We need the lower half of a flying toy's spinning cage. It lets the propeller's air out, keeps fingers off the blades and joins the upper half. Heights count from the toy's lowest face, radii from the spin axis.

- Upper half: ends at height 15.1 mm in a flange of radius 39 to 40.
- At 0, 90, 180 and 270 degrees it has a springy arm 3.5 wide, outer face at radius 38.85, ending at 10.2. Its 0.5 barb catches at 11.3. A tab before each arm reaches down to 14.0 and out to radius 40.3.
- Midway between the arms, at radius 38.6, 1.4 mm thread-forming screws reach down to 12.0.
- Blades: undersides rise from 9.7 at radius 23.6 to 11.7 near the tip, at radius 34.4. Tips may sink 1 mm.
- It must pass over a 28 mm finger cap.

A finger may push with 15 N, and 1 m falls are normal. We need 300,000 a year.

The guard has to be stiff against a finger yet thin to the air. Sixteen curved ribs and three rings, at radii 21.5, 30.5 and 35, form a dish. The ribs are 2.7 mm deep but 1.0 wide, tapering to 0.6 at both edges, which suits the air and lets the mould part along their middle. At the blade tips they lie about 2.5 mm below the blades, so 1.5 remains after the sag. The 15 N push is still to be tested. The ring at radius 35 is there for a child's fingertip, 8.6 mm across: without it the fingertip reaches up to height 12.2 beside the rim, 0.5 mm past the blades' undersides, and 1.5 after the sag. The ring adds 0.5 g and leaves openings of about 4 mm, in which the fingertip stays below the ring's top. That top lies 2 mm below the blades, or 1 after the sag, so the guard must give less than 1 mm there under the push. The 42 mm opening passes the finger cap easily.

PP is light and takes knocks. It is injection moulded with a 1 mm band round the rim. The band's eight slots open upward and are closed by the upper half, while the barb pockets open downward, so no slides are needed. Each barb hooks under a bar about 2 mm high. Four 3.5 mm bosses have pilots of about 1.1 mm, which give the screws 2.5 mm of full thread.

The part in build123d (millimetres):

```python
"""Lower shell."""

import functools
import math
from build123d import *

RIM_R = 40.0
RIM_WALL = 1.0
SEAM_Z = 15.1  # where the two shells meet
BAND_Z, LIP_Z = 11.4, 10.0  # foot of the slotted band, and of the lip under it
SLOT_Z, SLOT_FROM, SLOT_TO = 13.4, 8.0, 36.5  # the slots' sill, and their ends in degrees from a latch
LATCHES = 4
LATCH_W, LATCH_PLAY, LATCH_R = 3.5, 0.15, 40.3
NOTCH_Z = 13.5
ARM_R = 38.85
BARB = 0.5
BARB_Z = 11.3
RIM_SCREW_R, RIM_SCREW_AT, RIM_SEAT_Z = 38.6, 45, 16.0
LOW_BOSS_D = 3.5
LOW_BOSS_Z = 10.6
RIM_SCREW_L = 4
PILOT_D = 1.1
ROOT_ROUND = 0.35
LOW_RIBS, LOW_RINGS = 16, (21.5, 30.5, 35.0)
LOW_RIB_W, LOW_EDGE_W, LOW_T, LOW_LAND = 1.0, 0.6, 2.7, 0.5  # the bars are deep against a finger, and taper to both edges against the propeller's wind
LOW_DOME = ((21.0, 4.0), (30.5, 6.1), (39.5, 11.2))  # through the bars' middles
LOW_RIB_LINE = ((21.5, 0.0), (30.5, 0.3), (39.3, 3.0))
UP = (Align.CENTER, Align.CENTER, Align.MIN)
DOWN = (Align.CENTER, Align.CENTER, Align.MAX)
OUT = (Align.MIN, Align.CENTER, Align.MIN)


def turned(*points, roots=()):
    """A section of (radius, height) corners, to revolve about z; roots numbers the corners that are rounded."""
    with BuildSketch(Plane.XZ) as section:
        with BuildLine():
            Polyline(*points, close=True)
        make_face()
        if roots:
            fillet([section.vertices().sort_by_distance(points[k])[0] for k in roots], ROOT_ROUND)
    return section.sketch


def taper(d, height, degrees=1):
    """Radius at the far end of a drafted boss."""
    return d / 2 - height * math.tan(math.radians(degrees))


@functools.cache
def latch_recess():
    """The pocket under each latch's bar, in which the barb lies."""
    with BuildPart() as recess:
        with Locations((ARM_R - 0.3, 0, LIP_Z - 1)):
            Box(BARB + 0.45, LATCH_W + 2 * LATCH_PLAY, BARB_Z + LATCH_PLAY - LIP_Z + 1, align=OUT)
    return recess.part


def on_arc(points, x):
    """The second coordinate at x of the arc through three points."""
    arc = Edge.make_three_point_arc(*points)
    return arc.arc_center.Y - math.sqrt(arc.radius**2 - (x - arc.arc_center.X) ** 2)


def guard_bar(plane, across, z, deep):
    """The section of a bar of the lower guard."""
    side = [(LOW_EDGE_W / 2, -deep / 2), (LOW_RIB_W / 2, -LOW_LAND), (LOW_RIB_W / 2, LOW_LAND), (LOW_EDGE_W / 2, deep / 2)]
    with BuildSketch(plane) as section:
        with BuildLine():
            Polyline(*[(across + u, z + v) for u, v in side], *[(across - u, z + v) for u, v in side[::-1]], close=True)
        make_face()
    return section.sketch


@functools.cache
def make_lower_shell():
    inner = RIM_R - RIM_WALL
    first, last = LOW_RIB_LINE[0][0], LOW_RIB_LINE[-1][0]
    line = [(x, on_arc(LOW_RIB_LINE, x)) for x in (first + (last - first) * k / 6 for k in range(7))]
    with BuildPart() as rib:
        loft([guard_bar(Plane.YZ.offset(x), y, on_arc(LOW_DOME, math.hypot(x, y)), LOW_T) for x, y in line])
    with BuildPart() as shell:
        # dished guard: three rings and curved ribs; the outermost ring keeps a child's fingertip off the blade tips
        for r in LOW_RINGS:
            revolve(guard_bar(Plane.XZ, r, on_arc(LOW_DOME, r), LOW_T + 0.3), Axis.Z)
        with PolarLocations(0, LOW_RIBS):
            add(rib.part)
        # band and lip
        revolve(turned((inner - 0.1, LIP_Z - 0.05), (RIM_R - 0.35, LIP_Z - 0.05), (RIM_R - 0.15, LIP_Z + 0.2), (RIM_R - 0.12, BAND_Z), (RIM_R, BAND_Z), (RIM_R - 0.07, SEAM_Z), (inner, SEAM_Z), (inner - 0.1, BAND_Z)), Axis.Z)
        # eight slots, open upward: the upper shell closes them
        slot = turned((inner - 1, SLOT_Z), (RIM_R + 1, SLOT_Z), (RIM_R + 1, SEAM_Z + 1), (inner - 1, SEAM_Z + 1))
        for k in range(LATCHES):
            for start in (SLOT_FROM, -SLOT_TO):
                revolve(slot.rotate(Axis.Z, k * 360 / LATCHES + start), Axis.Z, SLOT_TO - SLOT_FROM, mode=Mode.SUBTRACT)
        # at each latch a pad, a notch for the tab and a pocket for the barb
        with Locations((0, 0, LIP_Z)):
            with PolarLocations(inner + 0.3, LATCHES):
                Box(LATCH_R - 0.1 - inner - 0.3, LATCH_W, NOTCH_Z - LIP_Z, align=OUT)
        with Locations((0, 0, NOTCH_Z)):
            with PolarLocations(inner - 1, LATCHES):
                Box(3, LATCH_W + 2 * LATCH_PLAY, 3, align=OUT, mode=Mode.SUBTRACT)
        with PolarLocations(0, LATCHES):
            add(latch_recess(), mode=Mode.SUBTRACT)
        # screw bosses
        with Locations((0, 0, BAND_Z)):
            with PolarLocations(RIM_SCREW_R, LATCHES, RIM_SCREW_AT):
                Cone(LOW_BOSS_D / 2 - 0.1, LOW_BOSS_D / 2, BAND_Z - LOW_BOSS_Z, align=DOWN)
                Cone(LOW_BOSS_D / 2, taper(LOW_BOSS_D, SEAM_Z - BAND_Z), SEAM_Z - BAND_Z, align=UP)
        with Locations((0, 0, SEAM_Z)):
            with PolarLocations(RIM_SCREW_R, LATCHES, RIM_SCREW_AT):
                Cone(PILOT_D / 2 - 0.05, PILOT_D / 2 + 0.03, RIM_SCREW_L - RIM_SEAT_Z + SEAM_Z + 0.5, align=DOWN, mode=Mode.SUBTRACT)
                Cone(PILOT_D / 2, PILOT_D / 2 + 0.2, 0.3, align=DOWN, mode=Mode.SUBTRACT)
    return shell.part


result = make_lower_shell()
```
